- Leads test rods straight into the ground through the foot of a sounding rig, and wipes them as they come back up.
- Rods: smooth, 36 mm diameter in one test; 32 in the other, with spanner flats 27 across near each end. They are fed from above and arrive slightly off centre. The 32 mm rods drive a 51 mm cone, which is screwed on below the foot and never passes through it.
- Foot: two horizontal steel plates, 12 thick. Datum is the upper one's top face; the lower one spans 71 to 83 below it. A rod clamp works just above the top face, so stay flush.
- A rubber wiper ring, 52 outside and 4 thick, is held near the lower end. It wears, and is changed from below by hand.
- Grit and water. 40 a year.

A long bore guides better than a hole in a plate, so the guide spans both plates of the foot: 93 mm, flush on top and 10 out below. It is turned from S355, 60 outside, and welded in. With a square outer edge on top, the weld there would have no groove to lie in and would stand proud under the clamp. So that edge has a chamfer of 3 mm at 45 degrees. The weld fills it and is ground flush before the clamp's lugs are welded on, because they stand across it.

The bore is 37. A 36 mm rod then has 1 mm of play over 82 mm, so it can lean by only 0.7 degrees. The 32 mm rods have 5 mm, which is loose, but one bore serves both tests without a change of parts. A cone at the top opens to 41 and catches a rod that arrives off centre.

The wiper sits in a groove of 52 by 4, above a lip 3 mm high with a 46 mm opening. The ring is squeezed past the lip by hand and needs no screws, which would clog with soil. Above the groove the bore stays at 46 for 2 mm, so the rubber can flex with the rod.

The model, in CadQuery:

```python
"""Rod guide. Z runs up from its lower end, so the top face of the foot's upper plate is at z = 93. BEAM_TOP and SLEEVE_LOW are the heights of the guide's two ends above the ground."""

import cadquery as cq

BEAM_TOP = 495
SLEEVE_LOW = 402
ROD_GUIDE_D, ROD_GUIDE_BORE, WIPER_D, WIPER_T, WIPER_LIP = 60, 37, 52, 4, 3  # it passes 36 mm rods to EN ISO 22476-1
WELD_BEVEL = 3  # of the outer edge on top: the weld fills it and is ground flush


def turned(points):
    """Revolves (diameter, z) points about Z."""
    return cq.Workplane("XZ").polyline([(d / 2, z) for d, z in points]).close().revolve(360, (0, 0, 0), (0, 1, 0))


top, bore, mouth, groove = BEAM_TOP - SLEEVE_LOW, ROD_GUIDE_BORE, WIPER_D - 2 * WIPER_LIP, WIPER_LIP + WIPER_T
guide = turned([
    (mouth, 0),
    (ROD_GUIDE_D, 0),
    (ROD_GUIDE_D, top - WELD_BEVEL),
    (ROD_GUIDE_D - 2 * WELD_BEVEL, top),
    (bore + 4, top),
    (bore, top - 2),
    (bore, groove + 2),
    (mouth, groove + 2),
    (mouth, groove),
    (WIPER_D, groove),
    (WIPER_D, WIPER_LIP),
    (mouth, WIPER_LIP),
])

result = guide
```
